- Carries the leaning neck of a telepresence robot on its chassis plate.
- Datum: the plate's top face, midway between four M4 threads at 12.5 mm ahead and behind and 44.5 mm to each side.
- Neck foot: a flat underside whose reference point lies 39.7 mm ahead and 53.4 mm up. The neck leans back 28 degrees, so this face slopes down to the rear.
- The foot has four M4 threads: 9 mm up the slope and 18 mm down it from that point, 19 mm to each side.
- A six-wire lead with its plug passes up through the middle of the foot.
- A castor housing of 30 mm radius, centred 28.5 mm ahead, rises 14 mm above the plate. The battery begins 24.5 mm behind.
- Load: 55 N downward, up to 103 mm behind the datum.
- Dry indoor use; 2,000 a year.

One piece of 3 mm mild steel does the job: cut by laser, bent four times and zinc plated. It needs no welding and no press tool of its own.

A sloping saddle takes the neck foot. Two upright cheeks, 64 mm apart inside, stand astride the castor housing. Their lower edges turn outward into feet, where a hex key reaches the screws from above. The feet end 6 mm short of the battery.

The load tries to lift the front pair of screws: 55 x (103 - 12.5) / 25 = 199 N, or 100 N each. At 9.5 mm from the cheek, on half a foot's 18.5 mm of width, that bends the sheet to about 34 MPa, which is low for this steel.

A 16 x 24 mm window in the saddle passes the lead. The saddle's holes are 4.5 mm. Those in the feet are 4.8 mm.

The part in FreeCAD (millimetres):

```python
"""Neck bracket. Ahead is -x and up is +z; the brief's datum lies at (-133.5, 0, 32)."""

import math
import FreeCAD as App
import Part
from FreeCAD import Vector

CHASSIS_Z = 26
CHASSIS_T = 6
BRACKET_T = 3
CHASSIS_TOP = CHASSIS_Z + CHASSIS_T
CHEEK_Y, BRACKET_FOOT = 32, (-152, -115)
BRACKET_SCREWS = [(x, s * 44.5) for x in (-146, -121) for s in (-1, 1)]
FOLD_X, FOLD_Z, TUBE_OFF = -10, 403, 5
LOWER_LEAN = 28
MOUTH_AT = 302
FOOT_L = 55
FOOT_HOLES = [(x, y) for x in (-9, 18) for y in (-19, 19)]
LOWER = App.Placement(Vector(FOLD_X, 0, FOLD_Z), App.Rotation(Vector(0, 1, 0), LOWER_LEAN))
FOOT = LOWER * App.Placement(Vector(TUBE_OFF, 0, -MOUTH_AT), App.Rotation())


def slab(points, y0, y1):
    """A side profile of (x, z), from y0 to y1."""
    corners = [Vector(x, y0, z) for x, z in points]
    return Part.Face(Part.makePolygon(corners + corners[:1])).extrude(Vector(0, y1 - y0, 0))


def rounded_face(corners):
    """A flat face from (point, radius) corners; radius 0 leaves a corner sharp."""
    bends = []
    for i, (p, r) in enumerate(corners):
        if not r:
            bends.append((p, p, p))
            continue
        u = (corners[i - 1][0] - p).normalize()
        v = (corners[(i + 1) % len(corners)][0] - p).normalize()
        half = u.getAngle(v) / 2
        start, end = p + u * (r / math.tan(half)), p + v * (r / math.tan(half))
        middle = p + (u + v).normalize() * (r / math.sin(half) - r)
        bends.append((start, middle, end))
    edges = []
    for (p, r), bend, following in zip(corners, bends, bends[1:] + bends[:1]):
        if r:
            edges.append(Part.Arc(*bend).toShape())
        edges.append(Part.LineSegment(bend[2], following[0]).toShape())
    return Part.Face(Part.Wire(edges))


def bent_section(points, t, x):
    """The section at x of a sheet of thickness t whose middle follows (y, z) points; the bends have an inner radius of t."""
    points = [Vector(x, *p) for p in points]
    ways = [(b - a).normalize() for a, b in zip(points, points[1:])]
    turns = list(zip(ways[:1] + ways, ways + ways[-1:]))
    right, left = [], []
    for i, (p, (a, b)) in enumerate(zip(points, turns)):
        mitre = Vector(1, 0, 0).cross(a + b) * (t / 2 / (1 + a.dot(b)))
        if i in (0, len(points) - 1):
            r_right, r_left = 0, 0
        elif a.cross(b).x > 0:
            r_right, r_left = 2 * t, t
        else:
            r_right, r_left = t, 2 * t
        right.append((p - mitre, r_right))
        left.append((p + mitre, r_left))
    return rounded_face(right + left[::-1])


y, top, z = CHEEK_Y + BRACKET_T / 2, -FOOT_L - BRACKET_T / 2, CHASSIS_TOP + BRACKET_T / 2
front, back, leg = -15, 25, 6


def spot(x, drop):
    place = FOOT.multVec(Vector(x, 0, top - drop))
    return place.x, place.z


cheek = [
    spot(front, leg),
    spot(front, 12),
    (-176, 50),
    (BRACKET_FOOT[0], z + 10),
    (BRACKET_FOOT[0], z + leg),
    (BRACKET_FOOT[1], z + leg),
    (BRACKET_FOOT[1], z + 9),
    spot(back, leg),
]

saddle = bent_section([(-y, top - leg), (-y, top), (y, top), (y, top - leg)], BRACKET_T, front)
saddle = saddle.extrude(Vector(back - front, 0, 0))
low = top - BRACKET_T
cable_way = rounded_face([(Vector(cx, cy, low), 4) for cx, cy in ((-6, -12), (10, -12), (10, 12), (-6, 12))])
saddle = saddle.cut(cable_way.extrude(Vector(0, 0, 2 * BRACKET_T)))
for hx, hy in FOOT_HOLES:
    saddle = saddle.cut(Part.makeCylinder(2.25, 2 * BRACKET_T, Vector(hx, hy, low)))
saddle = saddle.transformed(FOOT.toMatrix())

sides = []
for s in (-1, 1):
    sides.append(slab(cheek, s * CHEEK_Y, s * (CHEEK_Y + BRACKET_T)))
    toe = bent_section([(s * y, z + leg), (s * y, z), (s * (y + 17), z)], BRACKET_T, BRACKET_FOOT[0])
    sides.append(toe.extrude(Vector(BRACKET_FOOT[1] - BRACKET_FOOT[0], 0, 0)))
bracket = saddle.multiFuse(sides).removeSplitter()

for hx, hy in BRACKET_SCREWS:
    bracket = bracket.cut(Part.makeCylinder(2.4, 2 * BRACKET_T, Vector(hx, hy, z - BRACKET_T)))

result = bracket
Part.show(result)
```
